Two of these close the open sides of a robot's wrist, left and right, and one of them also carries a rail for a vacuum hose. Taking the tilt axis and the wrist's flat side as datum, the side's edge is rounded at 47 mm about the axis and 57 mm about a point 204 mm behind it, with small corners 268 mm behind and 40 mm up and down; M3 threads lie 12, 86, 162 and 272 mm behind, at ±43, ±46, ±50 and ±44 mm. Belt, pulleys and lead housing stand up to 11 mm proud of the side; at that height the lead housing reaches 39.6 mm below the axis, 38 mm behind it. The rail's two M5 screws are 124 mm behind the axis at ±32 mm; its front edge is 14 mm ahead of them, and the hose may tug it outward with 50 N, 228 mm behind them. That makes 4,000 a year, in a linty hall.

The outline is symmetrical about its long axis, so one piece serves both sides and one pattern makes all 4,000. I sand cast it in A356-T6, because the rail's threads can then be cut in the cover itself.

It is 18 mm high with a 4 mm skin, which leaves 14 mm inside over parts that stand 11 mm proud. The sides set that height: they slope in above an 8 mm skirt, and there the lead housing's lower edge clears the skin by 1.2 mm. A cover 16 mm high with the same crown outline would clear it by only 0.3 mm, less than a sand casting varies.

The hollow ends in a round about 257 mm behind the axis. The tail beyond it is solid, 11.5 mm thick and more, so the foundry has to feed it.

The rail pries about its front edge: 50 N × (228 + 14) / 14 is about 860 N, or 430 N a screw. Each M5 thread therefore gets a solid boss, 15 mm across, and 7.5 mm of thread. The second cover keeps the same two threads as spare fixing points.

The M3 heads sit 6 mm above the seam, in notches milled out through the edge, so that a straight key reaches them. The rail covers the lower head 272 mm behind the axis, so it comes off before its cover does. Only the seam, the notches, the holes and a 12 mm spot face round each M5 thread are machined. The spot faces lie 1.5 mm below the crown, so the rail itself bears on the cast skin.

CAD program (CadQuery, mm):

```python
"""Wrist cover."""

import math
import cadquery as cq

STOCK = 3
WRIST = [(0, 0, 48), (-204, 0, 58), (-268, 40, 14), (-268, -40, 14), (-204, 0, 58)]


def pairs(*points):
    return [(u, side * v) for u, v in points for side in (1, -1)]


def arcs(circles, inset=0):
    """Start, middle and end of the band's arc on each circle."""
    leave = [math.atan2(b[1] - a[1], b[0] - a[0]) - math.acos((a[2] - b[2]) / math.dist(a[:2], b[:2])) for a, b in zip(circles, circles[1:] + circles[:1])]
    spans = [(leave[k - 1], (leave[k] - leave[k - 1]) % math.tau) for k in range(len(circles))]
    return [[(u + (r - inset) * math.cos(t + f * span), v + (r - inset) * math.sin(t + f * span)) for f in (0, 0.5, 1)] for (u, v, r), (t, span) in zip(circles, spans)]


def outline(circles, at, inset=0):
    bends = arcs(circles, inset)
    band = cq.Workplane("XY", origin=(0, 0, at)).moveTo(*bends[0][0]).threePointArc(*bends[0][1:])
    for start, middle, end in bends[1:]:
        band = band.lineTo(*start).threePointArc(middle, end)
    return band.close().val()


def drafted(circles, levels):
    """An outline carried through (height, inset) levels."""
    return cq.Workplane(obj=cq.Solid.makeLoft([outline(circles, at, inset) for at, inset in levels], True))


CIRCLES = [(u, v, r - 1.2) for u, v, r in WRIST]
HEIGHT, SKIRT, BEVEL, WALL, NOTCH = 18, 8, 7, 4, 8  # high enough for the sloping side to clear the lead housing
SCREW_SEAT, SCREW_CLEAR = 6, 3.4
SCREWS = pairs((-12, 43), (-86, 46), (-162, 50), (-272, 44))
PADS = pairs((-124, 32))
PAD_M, PAD_DRILL, PAD_THREAD, PAD_DEPTH = 5, 4.2, 9, 14  # blind threads for the user's fittings

# body
cover = (
    drafted(CIRCLES, [(-2, 0), (SKIRT, 0.4), (HEIGHT, BEVEL)])
    .edges()
    .filter(lambda e: round(e.Center().z, 2) in (SKIRT, HEIGHT))
    .fillet(4)
)

# the crown ends round, above the two rear corners
u, v, r = WRIST[1]
crown = (
    cq.Sketch()
    .polygon([(r - 8, HEIGHT + 1), (r + 8, HEIGHT - 6), (2 * r, HEIGHT - 7), (2 * r, HEIGHT + 1), (r - 8, HEIGHT + 1)])
    .vertices(cq.selectors.NearestToPointSelector((r + 8, HEIGHT - 6, 0)))
    .fillet(8)
)
cover = cover.cut(cq.Workplane("YZ", origin=(u, v, 0)).placeSketch(crown).revolve(180, (0, 0, 0), (0, 1, 0)))

# room inside, less the posts for the screws and the fittings
room = drafted(CIRCLES[:2], [(-STOCK, WALL), (SKIRT - 2, WALL + 0.6), (HEIGHT - WALL, BEVEL + 2.5)])
for x, y in SCREWS:
    post = NOTCH / 2 + WALL
    room = room.cut(cq.Workplane(obj=cq.Solid.makeCone(post - 1, post, HEIGHT + STOCK + 1, cq.Vector(x, y, -STOCK - 1))))
for x, y in PADS:
    post = 1.5 * PAD_M
    room = room.cut(cq.Workplane(obj=cq.Solid.makeCone(post - 1, post, PAD_DEPTH, cq.Vector(x, y, HEIGHT - PAD_DEPTH))))
cover = cover.cut(room)

# seam
cover = cover.cut(cq.Workplane("XY").rect(800, 400).extrude(-STOCK))

# screw holes
cover = cover.cut(cq.Workplane("XY").pushPoints(SCREWS).circle(SCREW_CLEAR / 2).extrude(SCREW_SEAT + 0.5))

# a slot from each screw head out through the nearest edge
lean = math.degrees(math.asin((CIRCLES[1][2] - CIRCLES[0][2]) / math.dist(CIRCLES[0][:2], CIRCLES[1][:2])))
for x, y in SCREWS:
    angle = math.copysign(90 - lean if x > WRIST[1][0] else 135, y)
    centre = (
        x + NOTCH / 2 * math.cos(math.radians(angle)),
        y + NOTCH / 2 * math.sin(math.radians(angle)),
        SCREW_SEAT,
    )
    cover = cover.cut(cq.Workplane("XY", origin=centre).slot2D(2 * NOTCH, NOTCH, angle).extrude(HEIGHT + 1 - SCREW_SEAT))

# fitting seats and threads
for x, y in PADS:
    fitting = (
        cq.Workplane("XZ", origin=(x, y, HEIGHT))
        .polyline([
            (0, -PAD_THREAD - 1.6 - 0.3 * PAD_DRILL),
            (PAD_DRILL / 2, -PAD_THREAD - 1.6),
            (PAD_DRILL / 2, -PAD_THREAD),
            (PAD_M / 2, -PAD_THREAD),
            (PAD_M / 2, -1.5),
            (6, -1.5),
            (6, 1),
            (0, 1),
        ])
        .close()
        .revolve(360, (0, 0, 0), (0, 1, 0))
    )
    cover = cover.cut(fitting)

result = cover
```
